Tool makers plug four air tubes into the side of a robot's forearm, through a slot 13 mm wide and 46 mm high in its cover. Behind the slot something must hold four bulkhead unions with 8 mm threads, 9 mm hexagons and nuts 10 mm across flats. From the slot's centre, with "forward" toward the hand, the casting offers two M3 threads 7.5 mm forward and 36.5 mm up and down. Its end wall stands 7.5 mm back, and two screw bosses fill the corners from there to 0.5 mm forward, beyond 31 mm up and down. Pushing a tube in takes about 20 N, and the air is at 7 bar. We need 400 a year, for dry indoor use.

The slot's height sets the row: four unions at 11 mm pitch span 33 mm, or 42 mm over their hexagons. The nuts are 10 mm across flats, so they are tightened with their flats facing each other, 1 mm apart.

I cut the plate by laser from 1.5 mm DC01.

- **Strength:** a push of 20 N on one of the middle unions bends the plate between its screws, 73 mm apart. Across that hole 12.3 mm of width is left, and the stress is about 80 MPa.
- **Outline:** the middle part is 20.5 mm wide and 58 mm high, and ends 0.5 mm from the casting's end wall. Above and below, only narrower ears run on to the screws. They begin 2 mm forward of the slot's centre, which clears the two bosses by 1.5 mm.
- **Holes:** four of 8.2 mm on the slot's centre line, and two of 3.4 mm for the screws.

The part in build123d (millimetres):

```python
"""Air outlet plate.

x runs forward and z up; the slot's centre is at x = 152.5, z = 0.
The face at y = 0 lies on the casting, and the tubes come in from +y.
"""

from math import acos, atan2, cos, hypot, pi, sin, sqrt
from types import SimpleNamespace as Sizes
from build123d import *

FOREARM = 335
SHEET = 1.5
CLEAR = {2.5: 2.9, 3: 3.4, 4: 4.5, 5: 5.5, 8: 9}
SIZE_25 = Sizes(size=25, outer=110, inner=85, length=34, ring=22, cup=64, cam=10, outer_circle=102, inner_circle=77, screw=4, output_screw=5)
SIZE_20 = Sizes(size=20, outer=90, inner=70, length=29, ring=19, cup=51, cam=9, outer_circle=84, inner_circle=62, screw=3)
SIZE_17 = Sizes(size=17, outer=80, inner=60, length=26.5, ring=18, cup=46, cam=9, outer_circle=74, inner_circle=54, screw=3)
SIZE_14 = Sizes(size=14, outer=70, inner=50, length=17.5, ring=13.5, cup=37, cam=6, outer_circle=64, inner_circle=44, screw=3)
SIZE_11 = Sizes(size=11, body=42, length=17, flange=3, cup=30, cam=5, output=34, output_circle=14, inner_circle=36, screw=2.5)
B6806 = Sizes(bore=30, outside=42, width=7, clip=1.5, groove=43.2, margin=1.5, band=2.3, lug=0)
B6805 = Sizes(bore=25, outside=37, width=7, clip=1.5, groove=38.2, margin=1.5, band=2.3, lug=0)
B6900 = Sizes(bore=10, outside=22, width=6, clip=1, groove=23, margin=1.5, band=2.5, lug=4.2)
B698 = Sizes(bore=8, outside=19, width=6, clip=1, groove=20, margin=1, band=2.2, lug=4.1)
BELT_PITCH = 3
PULLEY_24_11 = Sizes(teeth=24, bore=11, width=10, flange=1, nose=0)
PULLEY_24_8 = Sizes(teeth=24, bore=8, width=7, flange=1, nose=0)
PULLEY_40 = Sizes(teeth=40, bore=10, width=10, flange=0, nose=0)
PULLEY_38 = Sizes(teeth=38, bore=25, width=7, flange=1, nose=4)
PULLEY_66 = Sizes(teeth=66, bore=30, width=10, flange=1, nose=4)
FRAME_40 = Sizes(square=40, pilot=30, circle=46, angles=(45, 225), screw=4, ear=4, shaft=8, journal=10, rotor=18, cap=36)
SIXTEEN = [22.5 * k for k in range(16)]
DRIVES = {
    "J1": Sizes(reducer=SIZE_25, ratio=50, bearing=B6806, seal=5, collar=32, spread=0, lip=1.5, body=50, web=8, flange=4, end=0, hollow=26, pulley=PULLEY_66, pinion=PULLEY_24_11, belt=276,
                outer_angles=(0, 68, 112, 180, 248, 292), inner_angles=range(0, 360, 30), rated=54, peak=127, grams=(620, 560, 260)),
    "J2": Sizes(reducer=SIZE_20, ratio=120, bearing=B6900, seal=4, collar=13, spread=5, lip=1.5, body=30, web=6, flange=4, end=8, hollow=0, pulley=PULLEY_40, pinion=PULLEY_24_11, belt=306,
                outer_angles=range(0, 360, 30), inner_angles=SIXTEEN, rated=64, peak=113, grams=(380, 340, 90)),
    "J3": Sizes(reducer=SIZE_17, ratio=100, bearing=B6900, seal=4, collar=13, spread=5, lip=1.5, body=30, web=6, flange=4, end=8, hollow=0, pulley=PULLEY_40, pinion=PULLEY_24_8, belt=345,
                outer_angles=range(0, 360, 30), inner_angles=SIXTEEN, rated=36, peak=70, grams=(290, 220, 60)),
    "J4": Sizes(reducer=SIZE_17, ratio=50, bearing=B6805, seal=4, collar=28, spread=0, lip=1.5, body=43, web=5, flange=3, end=0, hollow=21.5, pulley=PULLEY_38, pinion=PULLEY_24_8, belt=216,
                outer_angles=SIXTEEN[1::2], inner_angles=range(0, 315, 45), rated=8.8, peak=26, grams=(290, 220, 120)),
    "J5": Sizes(reducer=SIZE_14, ratio=80, bearing=B698, seal=3, collar=12, spread=0, lip=0.5, body=24, web=5, flange=2.5, end=6, hollow=0, pulley=PULLEY_24_8, pinion=PULLEY_24_8, belt=363,
                outer_angles=range(0, 360, 60), inner_angles=range(0, 360, 60), rated=5.1, peak=15, grams=(170, 130, 30)),
    "J6": Sizes(reducer=SIZE_11, ratio=50, bearing=B698, seal=3, collar=12, spread=9.5, lip=1, body=23, web=0, flange=2, end=6, hollow=0, pulley=PULLEY_24_8, pinion=PULLEY_24_8, belt=273,
                inner_angles=(30, 150, 210, 330), rated=3.2, peak=8.3, grams=(45, 105, 15)),
}
SMALL_PLATE = Sizes(outline=[(-22, -41, 14), (22, -41, 14), (22, 41, 14), (-22, 41, 14)], slots=[(0, -36.5), (0, 36.5)], thickness=4, frame=FRAME_40)
FITTING_HOLE = 8.2
FORE = Sizes(start=75, seam=140, half_width=45, half_height=46, cover=52, seat=36, floor=37.5, cheek=31, fork=265, wall=5, rim=5, spigot=62, way=54, outlet=160, grip=22)
FORE_SLOT = Sizes(x=152.5, width=13, height=46, collar=1.7)
AIR_OUTLETS = [(FORE_SLOT.x, 11 * k - 16.5) for k in range(4)]
HAND_SOCKET = Sizes(width=8, height=22, depth=10)
PLANES = {"x": (Plane.YZ, 1), "y": (Plane.XZ, -1), "z": (Plane.XY, 1)}


def plane(axis, at):
    """The sketch plane across an axis: (y, z) across x, (x, z) across y, (x, y) across z."""
    flat, sign = PLANES[axis]
    return flat.offset(sign * at)


def shifted(spots, by):
    return [(u + by[0], v + by[1], *rest) for u, v, *rest in spots]


def corners(points):
    """Wheels for a polygon of (u, v, corner radius), taken anticlockwise."""
    if sum(a[0] * b[1] - b[0] * a[1] for a, b in zip(points, points[1:] + points[:1])) < 0:
        points = points[::-1]
    wheels = []
    for before, (u, v, r), after in zip(points[-1:] + points[:-1], points, points[1:] + points[:1]):
        back, on = (Vector(p[0] - u, p[1] - v).normalized() for p in (before, after))
        centre = Vector(u, v) + (back + on).normalized() * (r / sin(acos(back.dot(on)) / 2))
        wheels.append((centre.X, centre.Y, r if on.cross(back).Z > 0 else -r))
    return wheels


def box(u0, u1, v0, v1, r):
    return corners([(u0, v0, r), (u1, v0, r), (u1, v1, r), (u0, v1, r)])


def centred(length, width, r, at=(0, 0)):
    return shifted(box(-length / 2, length / 2, -width / 2, width / 2, r), at)


def tangent_normal(a, b):
    """The way, in radians, in which the line from one wheel to the next looks outward."""
    return atan2(b[1] - a[1], b[0] - a[0]) - acos((a[2] - b[2]) / hypot(b[0] - a[0], b[1] - a[1]))


def outline(wheels, grow=0):
    """The sketch inside a line that runs anticlockwise round the wheels."""
    wheels = [(u, v, r + grow) for u, v, r in wheels]
    with BuildSketch(mode=Mode.PRIVATE) as sketch:
        if len(wheels) == 1:
            with Locations(wheels[0][:2]):
                Circle(wheels[0][2])
        else:
            pairs = list(zip(wheels, wheels[1:] + wheels[:1]))
            normals = [tangent_normal(a, b) for a, b in pairs]
            rim = lambda wheel, angle: (wheel[0] + wheel[2] * cos(angle), wheel[1] + wheel[2] * sin(angle))
            with BuildLine():
                for k, (a, b) in enumerate(pairs):
                    sweep = (normals[k] - normals[k - 1]) % (2 * pi) - (2 * pi if a[2] < 0 else 0)
                    if a[2]:
                        ThreePointArc(*(rim(a, normals[k - 1] + sweep * part) for part in (0, 0.5, 1)))
                    Line(rim(a, normals[k]), rim(b, normals[k]))
            make_face()
    return sketch.sketch


def prism(wheels, axis, start, end, grow=0, mode=Mode.ADD):
    way = Vector(*(axis == name for name in "xyz")) * (1 if end > start else -1)
    extrude(plane(axis, start) * outline(wheels, grow), abs(end - start), dir=way, mode=mode)


def pocket(wheels, axis, start, end, grow=0):
    prism(wheels, axis, start, end, grow, Mode.SUBTRACT)


def rods(spots, diameter, axis, start, end, mode=Mode.ADD):
    flat, sign = PLANES[axis]
    low = plane(axis, start if (end - start) * sign > 0 else end)
    add([Solid.make_cylinder(diameter / 2, abs(end - start), Plane(low.from_local_coords(tuple(spot)), flat.x_dir, flat.z_dir)) for spot in spots], mode=mode)


def holes(spots, diameter, axis, start, end):
    rods(spots, diameter, axis, start, end, Mode.SUBTRACT)


def centre_distance(drive):
    free = drive.belt - (drive.pulley.teeth + drive.pinion.teeth) * BELT_PITCH / 2
    step = (drive.pulley.teeth - drive.pinion.teeth) * BELT_PITCH / pi
    return round((free + sqrt(free ** 2 - 2 * step ** 2)) / 4, 1)


J1, J2, J3, J4, J5, J6 = DRIVES.values()
FORE_RIBS = {name: shifted(SMALL_PLATE.slots, (x, 0)) for name, x in (("outlet", FORE.outlet), ("J5", FOREARM - centre_distance(J5)), ("J6", FOREARM - centre_distance(J6)))}
air = True

f = FORE
half = [(f.outlet + 6, 41.5, 2), (f.outlet - 5.5, 41.5, 2), (f.outlet - 5.5, 29, 1), (f.seam + f.wall + 0.5, 29, 2)]
with BuildPart() as plate:
    prism(corners(half + [(x, -z, r) for x, z, r in half[::-1]]), "y", 0, SHEET)
    holes(FORE_RIBS["outlet"], CLEAR[3], "y", 0, SHEET)
    if air:
        holes(AIR_OUTLETS, FITTING_HOLE, "y", 0, SHEET)
    else:
        pocket(centred(HAND_SOCKET.width, HAND_SOCKET.height, 0.5, (FORE_SLOT.x, 0)), "y", 0, SHEET, grow=0.1)

result = plate.part
```
